The adapter joins a NEMA 23 motor to an actuator's motor block and gives the motor's cover something to hold on to. Stations run back from the block's rear face, heights from the shaft axis.

- Block: 60 mm wide, from 30 mm above to 31 mm below; spigot 38.06 x 2 mm; M4 threads, 9 mm deep, at ±10 mm across and ±22 mm up.
- Motor: flange face at 13 mm, 56.4 mm square and 5 mm thick; pilot 38.06 x 1.6 mm; four 5 mm holes on a 47.14 mm square. It gives 1.2 N m.
- Cover: rim at 10 mm. At each side a barb, 12 mm wide, reaches in to 28.2 mm from the axis, from 10 to 11.35 mm. Its underside has a notch, 57.5 mm wide and 3.15 mm long, to be filled.
- Cable grommet: its foot, on top, comes down to 27.2 mm between 10 and 12.8 mm.

Plan for 1,500 a year.

Both neighbours have the same pilot diameter, so one 38.1 mm bore right through centres block and motor on each other. The piece is sawn from 60 x 61 mm extruded 6063 bar and milled.

The first 10 mm keep the full section, flush with block and cover. The last 3 mm are a pad for the motor. Its top lies at 27 mm, which leaves the grommet's foot its slot ahead of the motor's flange, and it runs down to the underside to fill the cover's notch.

At both sides the pad swells from 28 to 28.7 mm from the axis, over 14 mm of height. A 1.5 mm groove ahead of this lip, down to 27.9 mm, takes the barb with 0.5 mm of overlap. A 0.5 mm chamfer leads the barb on.

The M4 screws to the block sink into counterbores 4.5 mm deep, under the motor. The motor's own M4 threads go through all 13 mm.

CAD program (build123d, mm):

```python
"""Motor adapter."""

from build123d import *

LEAD_IN = 0.5
EDGE_BREAK = 0.3
CLEARANCE = {3: 3.4, 4: 4.5, 6: 6.6, 8: 9}  # ISO 273 medium
COUNTERBORE = {4: (8, 4.5), 6: (11, 6.5), 8: (14, 8.5)}  # diameter and depth for ISO 4762 heads
BODY_DROP = 31  # from the axis down to the underside
BLOCK_W = 60
BLOCK_TOP = 30  # above the axis
BLOCK_R = 2
ADAPTER_L = 10
PAD_W = 56  # the motor's seat
PAD_TOP = 27  # above the axis
PAD_L = 3
PAD_R = 3
ADAPTER_PITCH = (20, 44)
BLOCK_MID = (BLOCK_TOP - BODY_DROP) / 2
MOTOR_PITCH = 47.14
MOTOR_PILOT = 38.1
CATCH_TIP = 28.7  # the adapter's lips, from the axis
CATCH_ROOT = 27.9  # floor of the groove ahead of each
CATCH_W = 14
CATCH_GROOVE_W = 1.5


def grid(across, up):
    return [(x * across / 2, y * up / 2) for x, y in ((1, 1), (-1, 1), (-1, -1), (1, -1))]


MOTOR_HOLES = grid(MOTOR_PITCH, MOTOR_PITCH)
ADAPTER_HOLES = grid(*ADAPTER_PITCH)


def rims(builder, *circles):
    """The round edges square to z that have these (diameter, z)."""
    edges = builder.edges().filter_by(GeomType.CIRCLE)
    return [e for e in edges if any(abs(2 * e.radius - d) < 1e-3 and abs(e.arc_center.Z - z) < 1e-3 for d, z in circles)]


def corners(builder, *points):
    """The corners of a sketch that lie nearest to these points and to their mirror images."""
    return [builder.vertices().sort_by_distance((side * x, y, 0))[0] for x, y in points for side in (-1, 1)]


def block_section(inset=0, radius=BLOCK_R):
    with BuildSketch() as section:
        with Locations((0, BLOCK_MID)):
            RectangleRounded(BLOCK_W - 2 * inset, BLOCK_TOP + BODY_DROP - 2 * inset, radius)
    return section.sketch


def pad_section():
    """The motor's seat. It swells at both sides into a catch for the cover's barbs, and runs down to fill the notch in the cover's underside."""
    half = PAD_W / 2
    side = [(half, -BODY_DROP), (CATCH_TIP, -CATCH_W / 2), (CATCH_TIP, CATCH_W / 2), (half, PAD_TOP)]
    with BuildSketch() as section:
        Polygon(*side, *[(-x, y) for x, y in reversed(side)], align=None)
        fillet(corners(section, (half, PAD_TOP)), PAD_R)
    return section.sketch


top = ADAPTER_L + PAD_L
with BuildPart() as adapter:
    extrude(block_section(), ADAPTER_L)
    extrude(Pos(0, 0, ADAPTER_L) * pad_section(), PAD_L)
    with BuildSketch(Plane.XZ):  # groove and lead-in of each catch
        with Locations((CATCH_ROOT, ADAPTER_L)):
            Rectangle(PAD_L, CATCH_GROOVE_W, align=Align.MIN)
        Polygon((CATCH_TIP, top - LEAD_IN), (CATCH_TIP, top), (CATCH_TIP - LEAD_IN, top), align=None)
        mirror(about=Plane.YZ)
    extrude(amount=PAD_W, both=True, mode=Mode.SUBTRACT)
    with Locations(Plane.XY.offset(top)):
        Hole(MOTOR_PILOT / 2)
        with Locations(*MOTOR_HOLES):
            Hole(4 / 2)
        with Locations(*ADAPTER_HOLES):
            CounterBoreHole(CLEARANCE[4] / 2, COUNTERBORE[4][0] / 2, COUNTERBORE[4][1])
    chamfer(rims(adapter, (MOTOR_PILOT, 0), (MOTOR_PILOT, top)), EDGE_BREAK)

result = adapter.part
```
